This piece joins a corner post of a wheeled machine cabinet to its castor. Datum: the post's inner corner at its lower end; x and y point outward.

- Post: three 40 mm square cells in an L; the inward quadrant (x and y both negative) is open. Its outer corner has a 40 mm radius. M6 threads, 16 mm deep, at (20, 20), (-20, 20) and (20, -20).
- Castor: M12 stud, 15 mm long, at (-20, -20), with a thin nut 6 mm high. Its seat is 62 mm across; its swivelling body, 74 mm at the widest, begins 6 mm below that seat. Its wheel touches the floor 38 mm off the stud's axis, in any direction.
- The cabinet's floor sheet begins 53 mm inward of the datum in x and in y.
- Nothing may stand out past the post's outer faces.
- Load: 141 kg rocking on two castors, 690 N each.
- Indoor use; 800 a year.

The castor sits under the open quadrant, so its load hangs 20 mm beyond the post's edges, and 58 mm when the wheel swings inward. A flat plate bridges that. If one edge carried everything, a 52 mm wide, 6 mm thick section would see 690 × 58 / (52 × 6² / 6) = 128 MPa, against a yield of 235 MPa for S235 steel.

At 6 mm the plate also takes the M12 thread, and the stud still reaches through the locking nut above. The inner edges run to -52 mm because the castor's seat reaches -51; that leaves 1 mm to the floor sheet. The outer edges stay 3 mm inside the post, with a 37 mm radius that follows its corner.

The three M6 holes are countersunk from below, so no screw head stands out beside the swivelling castor.

The outline is laser-cut, with no fold. Holes are drilled and the thread tapped in a jig, then the plate is zinc plated.

The part in OpenSCAD (millimetres):

```openscad
// Foot plate. x and y start at the brief's datum; z = 0 is the plate's underside, 6 mm below the post's end.

$fn = 96;

CLEARANCE = 6.6;  // for M6
SUNK_HEAD = 2.24;  // ISO 10642: head over thread diameter
PROFILE = 40;
CORE = PROFILE / 2;
POST_CORES = [[CORE, CORE], [-CORE, CORE], [CORE, -CORE]];
FOOT_T = 6;
FOOT_REACH = 52;
CASTOR_AT = [-CORE, -CORE];
eps = 0.01;

// A plate with rounded corners [x, y, radius]; each corner points away from the origin.
module prism(corners, height) {
    linear_extrude(height)
        hull()
            for (c = corners)
                translate([c.x - sign(c.x) * c[2], c.y - sign(c.y) * c[2]])
                    circle(c[2], $fn = c[2] > 20 ? 192 : 96);
}

module drill(d, depth) {
    translate([0, 0, -eps])
        cylinder(d = d, h = depth + 2 * eps);
}

// The head sinks into the underside.
module countersunk(m, d, depth) {
    head = SUNK_HEAD * m;
    drill(d, depth);
    translate([0, 0, -eps])
        cylinder(r1 = head / 2 + eps, r2 = d / 2, h = (head - d) / 2 + eps);
}

r = PROFILE - 3;

difference() {
    prism([[-FOOT_REACH, -FOOT_REACH, 3], [r, -FOOT_REACH, 3], [r, r, r], [-FOOT_REACH, r, 3]], FOOT_T);
    for (p = POST_CORES)
        translate(p)
            countersunk(6, CLEARANCE, FOOT_T);
    translate(CASTOR_AT)
        drill(12, FOOT_T);  // M12
}
```
